- Job: lead liquid that runs down the inside of a cabinet's side panel over the end of the spill sump, so none falls between them.
- Datum: x inward from the panel's outer face, y back from the cabinet's front, z up from the floor.
- Side panel: inner face at x = 2. Its folded edges have inner faces at y = 42 and 1,308, with a 2 mm inside bend radius, and reach in to x = 25.
- Corner posts: x = 0 to 40, with inner faces at y = 40 and 1,310 and a 4 mm outside corner radius.
- Sump end: a 2 mm upright sheet whose top edge is at z = 294, with its inner face at x = 43.15.
- Sump front and rear walls: y = 42 to 44 and 1,308 to 1,310. They start at x = 40 and rise to z = 315.
- Load: run-off only, with IPA, rinse water or sprinkler water.
- One at each end of the cabinet, the right-hand end being the mirror image of the left one, with the sump's end 9 mm higher: 80 a year.

The gap to bridge is 41 mm wide and nearly the full depth of the cabinet, and the only load is running liquid. A flat strip of 2 mm 304 does it, laser-cut with no bends and welded to panel and sump, which are of similar thickness.

I tilt it 15.6° toward the sump so that it drains. That makes it 41.15 / cos 15.6° = 42.7 mm wide. Its length is 1,265.7 mm, which leaves 0.15 mm at each folded edge of the panel.

The front sump wall stands 1.85 mm inside that length, so the lower edge is notched 4 × 2 mm at that corner. The rear wall stands 0.15 mm clear of the strip, and a notch there would leave a hole of about 2 × 2 mm outside the sump's end, so the rear corner has none. The same flat strip serves at the right-hand end of the cabinet when it is turned over. The upper corners have a 3 mm radius, to clear the panel's 2 mm bends. The lower rear corner has the same radius; outside the sump's end that leaves at most 0.3 mm to the rear wall, which the weld closes.

Straight ends would let liquid past. Between the panel's folded edge, which stops at x = 25, and the sump wall, which starts at x = 40, they would leave a slot 15 mm long and 2.15 mm wide open to each corner post. So each end has a lug that stands out 1.5 mm, from 4 to 18.5 mm up the slope from the lower edge. The weld runs on round both ends and closes the gap left at the posts, which is 0.65 mm and widens to about 2 mm where their corners are rounded.

CAD program (build123d, mm):

```python
"""Sump flashing. Leads what runs down a side panel over the end of the sump. It is drawn flat, before it is tilted: x = 0 is its lower edge,
on the sump's end, with the panel toward -x; y = 0 is the middle of its length, with the cabinet's front toward -y, and z = 0 its underside.
The notch clears the sump's front wall, and the lugs reach out to the corner posts. For the cabinet's right-hand end the strip is turned over."""

import math
from build123d import *

DEPTH = 1350
TUBE = 40
PANEL = 2
BRACKET = 3
SEAM = 0.15  # gap between each end of the strip and the panel's folded edge
LUG, LUG_FROM, LUG_TO = 1.5, 4, 18.5  # how far each lug stands out, and where it starts and ends, up the slope from the lower edge
SIDE_SPAN = DEPTH - 2 * TUBE
FLOOR_FALL, GUTTER_FALL, SUMP_END_H, FLASHING_SLOPE = 1 / 100, 1 / 50, 115, 15  # the sump's floor falls away from the panel, and its end leans in with it; the flashing's slope, in degrees, is from that floor. GUTTER_FALL has no effect here
FLOOR_SLOPE, GUTTER_SLOPE = (math.degrees(math.atan(fall)) for fall in (FLOOR_FALL, GUTTER_FALL))
Z = Vector(0, 0, 1)
ADD, CUT = Mode.ADD, Mode.SUBTRACT


def pad(w, h, r, z0, z1, at=((0, 0),), mode=ADD):
    """Rectangles with corners of radius r, or slots if r is half their width."""
    with BuildSketch(Plane.XY.offset(z0)) as outline:
        with Locations(*at):
            if 2 * r >= min(w, h):
                SlotOverall(max(w, h), min(w, h), rotation=90 * (h > w))
            elif r:
                RectangleRounded(w, h, r)
            else:
                Rectangle(w, h)
    extrude(outline.sketch, z1 - z0, dir=Z, mode=mode)


def cut_out(w, h, r, at=((0, 0),), z0=-12, z1=12):
    pad(w, h, r, z0, z1, at, CUT)


w = (TUBE + FLOOR_FALL * SUMP_END_H) / math.cos(math.radians(FLASHING_SLOPE + FLOOR_SLOPE))
length = SIDE_SPAN - 2 * (PANEL + SEAM)
with BuildPart() as part:
    pad(w, length, BRACKET, 0, PANEL, [(-w / 2, 0)])
    pad(LUG_TO - LUG_FROM, length + 2 * LUG, 0, 0, PANEL, [(-(LUG_FROM + LUG_TO) / 2, 0)])  # both lugs, as one band through the strip
    cut_out(8, 2 * PANEL, 0, [(0, -length / 2)])

result = part.part
```
